A frame that clamps sheet metal rests on two welded brackets, one at each end. You're designing the level top plate of the bracket.

Set x = 0 at the post's face, x toward the machine's middle, y = 0 at the bracket's centre. The plate lies on an upright back plate, x = 0 to 20 and 400 mm wide, and on two 15 mm gussets at y = ±180, which end at x = 225. All are welded to it. The frame sits on top from x = 80 inward and is held by two M12 screws from above, at (120, ±150), which reach 18 mm below the frame. Its opening starts at x = 385 and must stay free. Expect 1.1 kN of pressing force and half of a 66 kg frame. Four plates a year.

The frame's screws come from above, so the plate is tapped M12 and needs no nuts between the gussets. At 20 mm thick it takes the screws' whole 18 mm, one and a half diameters.

It is 400 mm wide, like the back plate, and 235 mm deep. That carries it 10 mm past the ends of the gussets, for the weld, and keeps it 150 mm short of the frame's opening. The screws lie only 30 mm from the gussets' middles, so the load of about 1.4 kN goes down into them and hardly bends the plate.

The two free corners have a 15 mm radius, since hands work near them. The rear corners stand 100 mm out on either side of the post, and stay square to lie flush with the back plate's top corners. S235 plate is cut to outline, and a jig places the holes. Paint follows welding.

The model, in FreeCAD:

```python
"""Bracket shelf."""

import FreeCAD as App
import Part
from FreeCAD import Vector

TABLE_BOLT = (545, 150)
POST = (100, 200)
POST_X = 740
RAIL_T = 25
BRACKET_W = 400
BRACKET_REACH = 235
BRACKET_T = 20


def sink(shape, points, d, depth):
    holes = [Part.makeCylinder(d / 2, depth, Vector(x, y, 0)) for x, y in points]
    return shape.cut(holes)


POST_FACE = POST_X - POST[0] / 2 - RAIL_T
SHELF_TAPS = [(POST_FACE - TABLE_BOLT[0], s * TABLE_BOLT[1]) for s in (-1, 1)]

plate = Part.makeBox(BRACKET_REACH, BRACKET_W, BRACKET_T, Vector(0, -BRACKET_W / 2, 0))
corners = [
    e for e in plate.Edges
    if abs(e.Length - BRACKET_T) < 1e-6 and abs(e.CenterOfMass.x - BRACKET_REACH) < 1e-6
]
plate = plate.makeFillet(15, corners)
plate = sink(plate, SHELF_TAPS, 12, BRACKET_T)

result = plate
Part.show(result)
```
